Behind each thigh of our wearable lifting aid a spring stores work as the wearer stoops and returns it on the way up. I'd like you to design that spring.

It joins two flat metal links in line. Each ends in a bar 5 mm wide and 3 mm thick, with a slot behind it 46 mm wide and 3.5 mm long. With the wearer upright, the outer edges of the two bars are 127 mm apart, facing each other. A 90 degree stoop moves them a further 140 mm apart, and the pull should then be about 125 N. Stoops of 100 degrees occur.

It lies against trousers, so it must be flat and soft, and it has to survive sweat and 200,000 stoops. Two per suit, 4,000 a year.

A stretch of 140 mm on 127 is 110%, far beyond a flat steel spring and easy for woven elastic that allows 150%. A 100 degree stoop takes it to about 120%. The pull asks for 125 / 140 = 0.9 N/mm. One strand of 45 mm elastic, 1.5 mm thick, gives 0.45, so I use two.

Both strands come from one piece: a ring that passes through the slots and round both bars. Nothing pierces the elastic at the bars, where a stitch or rivet would start a tear, and the 45 mm width fits the 46 mm slots.

The ends overlap by about 23 mm in the middle of the strand on the body side, and are box-stitched. The seam hardly stretches, so 100 degrees can take this strand to 156 / 104 = 150%. A hot blade cuts each piece to about 310 mm and seals the weave. That stretch and the band's fatigue are to be tested.

The part in CadQuery (millimetres):

```python
"""Elastic band."""

import math
import cadquery as cq

SEAM_GAP = 0.1  # between two layers of one strap that are sewn together
BAND_LINK_THICK = 3
WIDE_BAR = 5
BAR_GRIP = 0.2
ELASTIC_WIDTH, ELASTIC_THICK, ELASTIC_SHOWN, ELASTIC_LAP = 45, 1.5, 127, 24


def sin(degrees):
    return math.sin(math.radians(degrees))


def cos(degrees):
    return math.cos(math.radians(degrees))


EYE_CLOSE = 30


def elastic():
    """Woven elastic, 45 mm wide, that stretches by 150%: one ring round both links' bars, lapped and box-stitched on the
    body side. Its two strands give 0.45 N/mm each, and stretch by 110% in a stoop of 90 degrees."""
    thick, half = ELASTIC_THICK, ELASTIC_SHOWN / 2 + WIDE_BAR - BAR_GRIP
    inner, outer = BAND_LINK_THICK, BAND_LINK_THICK + 2 * thick  # heights of the end bends
    rise = thick + SEAM_GAP
    slope = (rise - 3 * thick * (1 - cos(EYE_CLOSE))) / sin(EYE_CLOSE)
    dx, dz = slope * cos(EYE_CLOSE), slope * sin(EYE_CLOSE)
    bend_x, bend_z = thick * sin(EYE_CLOSE), thick * (1 - cos(EYE_CLOSE))
    lap = 1.3 * ELASTIC_LAP

    return (
        cq.Workplane("XZ")
        # outer side of the ring
        .moveTo(ELASTIC_LAP / 2, thick - outer)
        .lineTo(-half, thick - outer)
        .tangentArcPoint((0, outer))
        .lineTo(half, thick)
        .tangentArcPoint((0, -outer))
        .lineTo(ELASTIC_LAP, thick - outer)
        .tangentArcPoint((-bend_x, -bend_z))
        .line(-dx, -dz)
        .tangentArcPoint((-2 * bend_x, -2 * bend_z))
        .line(-lap, 0)
        # inner side, back to the start
        .line(0, thick)
        .line(lap, 0)
        .tangentArcPoint((bend_x, bend_z))
        .line(dx, dz)
        .tangentArcPoint((2 * bend_x, 2 * bend_z))
        .lineTo(half, -inner)
        .tangentArcPoint((0, inner))
        .lineTo(-half, 0)
        .tangentArcPoint((0, -inner))
        .lineTo(ELASTIC_LAP / 2, -inner)
        .close()
        .extrude(ELASTIC_WIDTH / 2, both=True)
    )


result = elastic()
```
